Two of these carry a rotary actuator, one at each end, on a customer's frame. Datum: z = 0 is the floor, and x = 0 is the plane where two 17 mm spacers meet the foot, x pointing away from the actuator.

M8 bolts come through the spacers at z = 21.75, 56.5 apart, with 13 mm heads. Between and above them a round boss, 38 in diameter and centred at z = 50, reaches x = 2.7; don't touch it. The frame's M8 bolts sit at x = 31.7, 50 apart, in 9 mm holes.

The actuator's shaft takes 588 N down, 196 N up and 294 N across at z = 108.8, plus a torque of 34.5 N m about the upright axis; both feet share this. Keep within 85 wide and x = 57. It's for indoor machines, and it should resist rust. Quantity: 2,000 a year.

An angle does the job: one leg on the spacers, one on the floor. At 2,000 a year a laser-cut blank and a single bend need little tooling. It is DC01 steel, supplied at 4.5 thick as its hot-rolled kin DD11, and nickel plated against rust.

The load across bends the floor leg most. It tips each foot with 294 x 108.8 / 2 = 16 N m, or 320 N at one floor bolt. From there to the bend is 24 mm, and half the width resists: 320 x 24 / (38 x 4.5² / 6) = 60 MPa, which mild steel bears. Two darts pressed into the bend, 36 apart, stiffen the corner further.

The foot is 76 wide. The upright leg is 35 high, with an arc of radius 20 cut in its top that clears the boss by 1 mm. The floor leg ends 10 beyond its holes, at x = 41.7. The inner bend radius is 3, so the bend ends well below the bolt heads.

The part in CadQuery (millimetres):

```python
"""Foot. x = 0 bears on the spacers, z = 0 on the floor."""

from math import cos, radians, sin, sqrt, tan
import cadquery as cq

SHORT_BODY = 135
AXIS_ON_FEET = 50
BOLT_SQUARE = 56.5  # ISO 15552, bore 63
LUG_T = 8.8
BOLT_HOLE = 9
SPACER_L = 11.5
FOOT_T, FOOT_W, FOOT_H = 4.5, 76, 35
FOOT_BEND_R, FOOT_CORNER = 3, 3
FOOT_BACK = SHORT_BODY / 2 + LUG_T + SPACER_L
FOOT_HOLE_D, FOOT_HOLE_SPAN, FOOT_HOLE_PITCH = 9, 239, 50
FOOT_HOLE_X = FOOT_HOLE_SPAN / 2 - FOOT_BACK
FOOT_TOE = 10
FOOT_L = FOOT_HOLE_X + FOOT_TOE
FOOT_ARC_R = 20
DART_PITCH, DART_LEG, DART_R, DART_FLANK = 36, 6, 5.5, 35


def bent_angle(offset):
    """The room on the inner side of the foot's bend, with its two darts, grown by offset."""
    corner, far = FOOT_T - offset, 2 * FOOT_L
    room = (
        cq.Workplane("XY")
        .box(far, 2 * FOOT_W, far, centered=(False, True, False))
        .edges("|Y")
        .fillet(FOOT_BEND_R + offset)
        .translate((corner, 0, corner))
    )
    r = DART_R - offset
    axis = FOOT_T + DART_LEG / 2 - DART_R / sqrt(2)
    lean, down = radians(DART_FLANK), -3 * FOOT_T
    touch = (r * cos(lean), r * sin(lean))
    spread = touch[0] + (touch[1] - down) * tan(lean)
    for y in (-DART_PITCH / 2, DART_PITCH / 2):
        dart = (
            cq.Workplane(cq.Plane(origin=(axis, y, axis), xDir=(0, 1, 0), normal=(1, 0, -1)))
            .moveTo(-spread, down)
            .lineTo(spread, down)
            .lineTo(*touch)
            .threePointArc((0, r), (-touch[0], touch[1]))
            .close()
            .extrude(FOOT_L / 2, both=True)
        )
        room = room.cut(dart)
    return room


outer, inner = bent_angle(FOOT_T), bent_angle(0)
bolt_cuts = (
    cq.Workplane("YZ", origin=(0, 0, AXIS_ON_FEET))
    .circle(FOOT_ARC_R)
    .rarray(BOLT_SQUARE, BOLT_SQUARE, 2, 2)
    .circle(BOLT_HOLE / 2)
    .extrude(FOOT_T)
)
floor_holes = (
    cq.Workplane("XY")
    .pushPoints([(FOOT_HOLE_X, -FOOT_HOLE_PITCH / 2), (FOOT_HOLE_X, FOOT_HOLE_PITCH / 2)])
    .circle(FOOT_HOLE_D / 2)
    .extrude(FOOT_T)
)
foot = (
    cq.Workplane("XY")
    .box(FOOT_L, FOOT_W, FOOT_H, centered=(False, True, False))
    .edges("|Z and >X")
    .fillet(FOOT_CORNER)
    .cut(inner)
    .edges("|X and >Z")
    .fillet(FOOT_CORNER)
    .intersect(outer)
    .cut(bolt_cuts)
    .cut(floor_holes)
)

result = foot
```
